The flat aluminium roof of a heated rack, 124 mm wide and 219 mm long, is held at up to 60 C in a room of 18 C or more, and needs a cover against heat loss and draughts, 300 a year. Foam 6 mm thick on both side walls ends level with the roof, a front plate rises 6.5 mm above it, and the case's lid passes 22.8 mm above it. On the roof's middle line, 141 mm from its front end, sits a thermal cut-out 17 mm across, with a fixing flange 32 mm long from front to rear and terminals that point sideways from 11 mm up; it must keep touching the metal and stay within reach.

Still air in foam does the work, and 6 mm is enough. At 0.04 W/mK the sheet lets through at most 0.04 x 0.0296 x 42 / 0.006 = 8 W with the rack at 60 C in a room of 18 C. It also stays just below the top of the front plate, and far from the lid.

The sheet is 136 mm wide, 12 mm more than the roof, so that it covers the upper edges of the side foam as well. No seam along the sides then leads straight down to warm metal. Its length of 218 mm leaves 0.5 mm at each end.

The cut-out must sense the roof itself, so the foam has a window for it. At 20 x 36 mm it clears the body by 1.5 mm and the flange's ends by 2 mm. The terminals stand higher than the foam, and their leads run over it.

A steel-rule die cuts outline and window in one stroke, which is cheap at 300 a year.

The model, in OpenSCAD:

```openscad
// Top insulation. The roof's front end lies at y = 29, its middle line at x = 0 and its upper face at z = 0.

$fn = 96;

SURROUND_Y = 23;
SURROUND_T = 6;
RACK_Y = SURROUND_Y + SURROUND_T;
RACK_W = 124;
RACK_L = 219;
MID_Y = RACK_Y + RACK_L / 2;
FOAM_T = 6;
CUTOUT_AT = [0, 170];
top = true;

eps = 0.01;

module rounded_rectangle(width, height, radius) {
    offset(r = radius)
        square([width - 2 * radius, height - 2 * radius], center = true);
}

difference() {
    translate([0, MID_Y, 0])
        linear_extrude(height = FOAM_T)
            rounded_rectangle(RACK_W + 2 * FOAM_T, RACK_L - 1, 2);
    if (top)
        translate([CUTOUT_AT[0], CUTOUT_AT[1], -eps])
            linear_extrude(height = FOAM_T + 2 * eps)
                rounded_rectangle(20, 36, 4);
}
```
